This piece closes the rear end of a hydraulic pump and leads its oil out sideways. Depths are from the joint face.

- It lies on a steel ring, 81 mm square and 26 mm thick. Four M10 x 75 screws on a 60 mm square pass through both and need 15 mm of thread beyond the ring.
- A 67 x 2 mm O-ring seals the joint.
- A loose round plate, 64.94 mm in diameter and 12 mm thick, rests on the ring and reaches into the cover. It must slide freely.
- A spring, 24 mm outside and 24 mm long as fitted, stands on the plate's back and pushes against the cover.
- The room behind the plate holds mineral oil at 160 bar and opens into an SAE J1926 port, 3/4-16 UNF.
- The port must be able to face four ways.
- Depth available: 80 mm.
- 3,000 a year; oil up to 80 °C.

A pressure room with a side boss suits a sand casting, and GJL-300 is strong enough if the room is well rounded where its wall meets its floor. I leave the room as cast: it narrows from 50 to 38 mm and has an 8 mm corner radius at its floor.

The joint face, fits, port and screw holes are machined. The plate's bore is 65 mm and 12.5 mm deep, half a millimetre more than the plate, so the plate rests on the ring and never on the cover. The spring's seat is 36 mm deep, which is plate plus spring. With 54 mm overall, 18 mm of iron stays behind it.

That full height is needed only over the room and toward the port. The corners are 36.5 mm thick, with screw seats at 34 mm: 75 less 26 and 15. The O-ring's gland reaches out to 70.8 mm, so oil lifts the cover with 63 kN, about 16 kN a screw. The square pattern gives the four port positions.

CAD program (FreeCAD, mm):

```python
"""Rear cover."""

import math

import FreeCAD as App
import Part
from FreeCAD import Vector

DRAFT = 1.5
LEAN = math.tan(math.radians(DRAFT))
CAST_FILLET = 3


class REAR:
    side, bolt_pitch, bolt = 81, 60, 10
    plate_d, spring_d, spring_length = 65, 24, 24


PLATE_T = 12
PLATE_FLOAT = 0.5
LEAD_IN, LEAD_ANGLE = 0.6, 30  # at the mouths of bores
LEAD_H = LEAD_IN / math.tan(math.radians(LEAD_ANGLE))
GLAND_W = 2.9
GLAND_H = 1.5


class REAR_PORT:
    d, cone, thread, drill, depth = 19.05, 20.6, 18, 17.5, 48
    z, face, spot = 30.6, 64, 0.5


SEAL_CONE, SPOT_D, DRILL_POINT = 15, 35, 140
REAR_BOSS = (55, 47, 35, 7)
COVER_T, COVER_SEAT, SEAT_D = 36.5, 34, 18
HUMP_D, HUMP_H, RIB_W = 60, 54, 36
DOME_D, DOME_FLOOR_D, DOME_H, DOME_R = 50, 38, 33, 8  # the rear pressure room, left as cast


def square(s, z, grow=0):
    """A section's outline; its corners are centred on the bolts."""
    side, c = s.side / 2 + grow, s.bolt_pitch / 2
    d = c + (side - c) * math.sqrt(0.5)
    edges = []
    for i in range(4):
        turn = App.Rotation(Vector(0, 0, 1), 90 * i)
        start, end, middle, after = [
            turn.multVec(Vector(x, y, z)) for x, y in ((side, -c), (side, c), (d, d), (c, side))]
        edges.append(Part.LineSegment(start, end).toShape())
        edges.append(Part.Arc(end, middle, after).toShape())
    return Part.Wire(edges)


def hump_outline(z, inset=0):
    """A round hump with a rib towards the port; the corners between them are rounded."""
    blend = 2 * CAST_FILLET
    r, x = HUMP_D / 2 - inset, RIB_W / 2 - inset

    # the hollow corner between the hump and the rib
    hollow_x = RIB_W / 2 + blend
    hollow_y = math.sqrt((HUMP_D / 2 + blend) ** 2 - hollow_x ** 2)
    angle = math.atan2(hollow_y, hollow_x)
    middle = math.pi + angle / 2
    hollow_r = blend + inset

    # the corner at the end of the rib
    corner_x, corner_y = RIB_W / 2 - blend, REAR.side / 2
    corner_r = blend - inset
    d = corner_r * math.sqrt(0.5)

    points = [
        (r * math.cos(angle), r * math.sin(angle)),
        (hollow_x + hollow_r * math.cos(middle), hollow_y + hollow_r * math.sin(middle)),
        (x, hollow_y),
        (x, corner_y),
        (corner_x + d, corner_y + d),
        (corner_x, corner_y + corner_r)]
    p = [Vector(px, py, z) for px, py in points]
    q = [Vector(-px, py, z) for px, py in points]
    return Part.Wire([
        Part.Arc(p[0], p[1], p[2]).toShape(),
        Part.LineSegment(p[2], p[3]).toShape(),
        Part.Arc(p[3], p[4], p[5]).toShape(),
        Part.LineSegment(p[5], q[5]).toShape(),
        Part.Arc(q[5], q[4], q[3]).toShape(),
        Part.LineSegment(q[3], q[2]).toShape(),
        Part.Arc(q[2], q[1], q[0]).toShape(),
        Part.Arc(q[0], Vector(0, -r, z), p[0]).toShape()])


def boss(port, foot):
    """A port boss: bulged sides, and ends that lean in from the parting."""
    length, width, end, corner = REAR_BOSS
    x, y = length / 2, port.face
    low, high = port.z - end / 2, port.z + end / 2
    low_x, high_x = x - LEAN * (COVER_T - low), x - LEAN * (high - COVER_T)
    right = [Vector(low_x, y, low), Vector(x, y, COVER_T), Vector(high_x, y, high)]
    left = [Vector(-high_x, y, high), Vector(-x, y, COVER_T), Vector(-low_x, y, low)]
    outline = Part.Wire([
        Part.LineSegment(right[0], right[1]).toShape(),
        Part.LineSegment(right[1], right[2]).toShape(),
        Part.Arc(right[2], Vector(0, y, port.z + width / 2), left[0]).toShape(),
        Part.LineSegment(left[0], left[1]).toShape(),
        Part.LineSegment(left[1], left[2]).toShape(),
        Part.Arc(left[2], Vector(0, y, port.z - width / 2), right[0]).toShape()])
    body = Part.Face(outline).extrude(Vector(0, foot - y, 0))
    corners = [e for e in body.Edges if abs(abs(e.CenterOfMass.z - port.z) - end / 2) < 0.01]
    return body.makeFillet(corner, corners)


def cone_depth(port):
    return (port.cone - port.d) / 2 / math.tan(math.radians(SEAL_CONE))


def outlet(port):
    """A blind hole in from the port's face, with its drill point and its thread at the major diameter."""
    point = port.drill / 2 / math.tan(math.radians(DRILL_POINT / 2))
    half = [
        (0, 0),
        (SPOT_D / 2, 0),
        (SPOT_D / 2, port.spot),
        (port.cone / 2, port.spot),
        (port.d / 2, port.spot + cone_depth(port)),
        (port.d / 2, port.spot + port.thread),
        (port.drill / 2, port.spot + port.thread),
        (port.drill / 2, port.depth),
        (0, port.depth + point),
        (0, 0)]
    profile = Part.makePolygon([Vector(r, port.face - depth, port.z) for r, depth in half])
    return Part.Face(profile).revolve(Vector(0, port.face, port.z), Vector(0, 1, 0), 360)


def blended(first, second):
    """Two cast forms with a fillet where they meet."""
    seam = first.section(second)
    both = first.fuse(second)
    edges = []
    for e in both.Edges:
        middle = e.valueAt((e.FirstParameter + e.LastParameter) / 2)
        if seam.distToShape(Part.Vertex(middle))[0] < 0.001:
            edges.append(e)
    return both.makeFillet(CAST_FILLET, edges)


def cover_outside():
    """The casting parts at the back of its block."""
    outlet_boss = boss(REAR_PORT, REAR.side / 2 - 1)
    block = Part.makeLoft([square(REAR, 0), square(REAR, 2 * COVER_T, 2 * COVER_T * LEAN)], True, True)

    hump_z = COVER_T - 1
    inset = (HUMP_H - hump_z) * math.tan(math.radians(2 * DRAFT))
    hump = Part.makeLoft([hump_outline(hump_z), hump_outline(HUMP_H, inset)], True, True)
    hump = hump.makeFillet(CAST_FILLET, [e for e in hump.Edges if e.CenterOfMass.z > HUMP_H - 0.01])

    size = 4 * REAR.side
    above = Part.makeBox(size, size, size, Vector(-size / 2, -size / 2, COVER_T))
    lower = blended(block, outlet_boss).cut(above)
    upper = blended(hump, Part.makeCylinder(REAR.side, COVER_T)).common(above)

    # the back of the boss leans away from the hump above the parting
    back = REAR.side / 2 - 0.5
    lean = 2 * LEAN * COVER_T
    x = -REAR.side / 2
    inside = Part.Face(Part.makePolygon([
        Vector(x, 0, 0),
        Vector(x, back - lean, 0),
        Vector(x, back + lean, 2 * COVER_T),
        Vector(x, 0, 2 * COVER_T),
        Vector(x, 0, 0)])).extrude(Vector(REAR.side, 0, 0))

    outside = lower.fuse(upper).removeSplitter()
    return outside.fuse(outlet_boss.cut(inside)).removeSplitter()


def cover_bores():
    """Diameter and depth of the O-ring's gland, the plate's bore and the spring's seat."""
    return [
        (REAR.plate_d + 2 * GLAND_W, GLAND_H),
        (REAR.plate_d, PLATE_T + PLATE_FLOAT),
        (REAR.spring_d + 1, PLATE_T + REAR.spring_length)]


def dome():
    """The pressure room, from the joint face."""
    slope = (DOME_D - DOME_FLOOR_D) / 2 / (DOME_H - PLATE_T - PLATE_FLOAT)
    room = Part.makeCone(DOME_FLOOR_D / 2 + slope * DOME_H, DOME_FLOOR_D / 2, DOME_H)
    return room.makeFillet(DOME_R, [e for e in room.Edges if e.CenterOfMass.z > DOME_H - 0.01])


cuts = [dome()]
for d, depth in cover_bores():
    cuts.append(Part.makeCylinder(d / 2, depth))
cuts.append(Part.makeCone(REAR.plate_d / 2 + LEAD_IN, REAR.plate_d / 2, LEAD_H, Vector(0, 0, GLAND_H)))
for x in (-REAR.bolt_pitch / 2, REAR.bolt_pitch / 2):
    for y in (-REAR.bolt_pitch / 2, REAR.bolt_pitch / 2):
        cuts.append(Part.makeCylinder((REAR.bolt + 1) / 2, HUMP_H, Vector(x, y, 0)))
        cuts.append(Part.makeCylinder(SEAT_D / 2, HUMP_H, Vector(x, y, COVER_SEAT)))
cuts.append(outlet(REAR_PORT))

cover = cover_outside()
for tool in cuts:
    cover = cover.cut(tool)

result = cover.removeSplitter()
Part.show(result)
```
